Existing holders on a robot's gripper carry this bellows suction cup, nominal 15 mm at the lip, which lifts 150 g at -60 kPa with twice that as holding force and sees up to -80 kPa. Each holder has a 3.5 mm nose with a 4.2 mm barb, whose back lies 4 mm below the holder's shoulder and which tapers off within 3 mm. Goods may be lightly oiled, 20,000 cups are needed a year, and the moulding shop fills oil-resistant compounds down to a wall of 0.8 mm.

The wall is 0.8 mm of nitrile, the thinnest that fills and still stands oil. Inside a 1 mm land the 15 mm lip leaves 133 mm², so -60 kPa gives 8 N; half of that is 2.7 times the load.

Two low folds, 15.8 mm over the crests and 11 mm at the waists, stand 2.8 mm apart. Each crest is rounded at 1.05 mm, which leaves a full wall around the 0.25 mm radius inside it.

The 6 mm neck stands on a much wider bellows, so vacuum presses the roof down around it. The roof therefore thickens inward to about 2 mm at the neck, so that it comes to rest on the folds. The neck has a 3 mm bore that grips the nose, and a step 4 mm down where the barb catches. It is transfer moulded in one piece.

The model, in FreeCAD:

```python
"""Cup 15."""

import math
import FreeCAD as App
import Part
from FreeCAD import Vector

NITRILE_WALL = 0.8


class Neck:
    """For a holder's 3.5 mm nose, whose 4.2 mm barb catches in the pocket."""
    d = 6
    bore = 3  # as moulded: about a seventh under the holder's nose, which it seals on
    grip = 4  # length of that bore
    pocket = 4.1  # room under it for the flange or barb that holds the cup
    mouth = 0.7  # lead-in chamfer
    top_r = 0.3


class Cup:
    """Outside diameters, and heights above the lip."""
    lip = 15
    throat = 11  # the waist next to the lip
    throat_z = 1.4
    waist = 11
    root_r = 0.2  # radius in a waist
    crests = 2
    crest = 15.8
    crest_z = 2.8  # of the lowest crest
    pitch = 2.8
    crown_r = 1.05  # radius on a crest
    neck = Neck
    neck_z = 9.2
    height = 15.5
    wall = NITRILE_WALL
    roof_z = 7  # where the bellows' inside ends; its wide roof is thick, to stop on the folds
    land = 1  # the lip tapers to its edge, and stands on a land of this width; its flatter lip needs a wider land
    fold_r = 0.25  # radius inside a crest


LIP_EDGE = 0.4  # height of the lip's edge
POCKET_R = 0.4  # on the pocket's corners, over which the waists are stripped
SHOULDER_R = 0.5  # where the shoulder meets the neck


def heading(a, b):
    """Direction of the straight that runs tangent from bend a to bend b."""
    dr, dz = b[0] - a[0], b[1] - a[1]
    return math.atan2(dz, dr) - math.asin((b[2] - a[2]) / math.hypot(dr, dz))


def bend_point(bend, way):
    """The point of a bend at which the outline runs in direction way."""
    r, z, radius = bend
    return Vector(r + radius * math.sin(way), 0, z - radius * math.cos(way))


def rubber_section(bends):
    """A half section of straights and tangent arcs, closed along the axis.
    A bend is (r, z, radius): its centre, and a radius that is + round a crest, - in a waist and 0 at a corner."""
    bends = [(0, bends[0][1], 0), *bends, (0, bends[-1][1], 0)]
    edges = []
    before = None
    for a, b in zip(bends, bends[1:]):
        way = heading(a, b)
        start, end = bend_point(a, way), bend_point(b, way)
        if a[2]:
            middle = bend_point(a, (before + way) / 2)
            edges.append(Part.Arc(bend_point(a, before), middle, start).toShape())
        edges.append(Part.LineSegment(start, end).toShape())
        before = way
    edges.append(Part.LineSegment(Vector(0, 0, bends[-1][1]), Vector(0, 0, bends[0][1])).toShape())
    return Part.Face(Part.Wire(edges))


def waists(cup):
    """The bends between the crests, from the one next to the lip to the one under the neck."""
    between = [(cup.waist, cup.crest_z + (k - 0.5) * cup.pitch, cup.root_r) for k in range(1, cup.crests)]
    last = (cup.neck.d, cup.neck_z, SHOULDER_R)
    return [(d / 2 + radius, z, -radius) for d, z, radius in [(cup.throat, cup.throat_z, cup.root_r), *between, last]]


def crest(cup, z):
    """The bend of the crest at height z."""
    return cup.crest / 2 - cup.crown_r, z, cup.crown_r


def flank_slope(cup, z, waist):
    """The angle at which the flank runs from that waist to the crest at z."""
    r, waist_z, radius = waist
    return heading((r, z - abs(z - waist_z), radius), crest(cup, z))


def fold_reach(cup, z, waist):
    """How far out the bend inside the crest at z may lie, if the flank toward that waist keeps its wall."""
    r, waist_z, radius = waist
    slope = flank_slope(cup, z, waist)
    return r + (abs(z - waist_z) * math.cos(slope) + radius - cup.wall - cup.fold_r) / math.sin(slope)


def waist_inside(cup, waist):
    """The bend inside a waist, at one wall's distance."""
    r, waist_z, radius = waist
    return r, waist_z, radius - cup.wall


def cup_outside(cup):
    """Lip, folds, shoulder and neck."""
    neck, top = cup.neck, cup.height
    throat, *upper = waists(cup)
    bends = [(cup.lip / 2, 0, 0), (cup.lip / 2, LIP_EDGE, 0), throat]
    for k, waist in enumerate(upper):
        bends += [crest(cup, cup.crest_z + k * cup.pitch), waist]
    bends += [(neck.d / 2 - neck.top_r, top - neck.top_r, neck.top_r), (neck.bore / 2, top, 0)]
    return rubber_section(bends)


def cup_inside(cup):
    """The air space: from the lip's land it follows the folds at one wall's distance, then narrows to pocket and neck bore."""
    neck, top, outer = cup.neck, cup.height, waists(cup)
    bends = [(cup.lip / 2 - cup.land, 0, 0)]
    for k in range(cup.crests):
        z = cup.crest_z + k * cup.pitch
        bends += [waist_inside(cup, outer[k]), (min(fold_reach(cup, z, waist) for waist in outer[k:k + 2]), z, cup.fold_r)]
    catch_z = top - neck.grip
    bends += [(neck.pocket / 2 + POCKET_R, cup.roof_z, -POCKET_R),
              (neck.pocket / 2 - POCKET_R, catch_z - POCKET_R, POCKET_R), (neck.bore / 2, catch_z, 0),
              (neck.bore / 2, top - neck.mouth, 0), (neck.bore / 2 + neck.mouth, top, 0)]
    return rubber_section(bends)


outside = cup_outside(Cup).revolve(Vector(0, 0, 0), Vector(0, 0, 1), 360)
inside = cup_inside(Cup).revolve(Vector(0, 0, 0), Vector(0, 0, 1), 360)

result = outside.cut(inside)
Part.show(result)
```
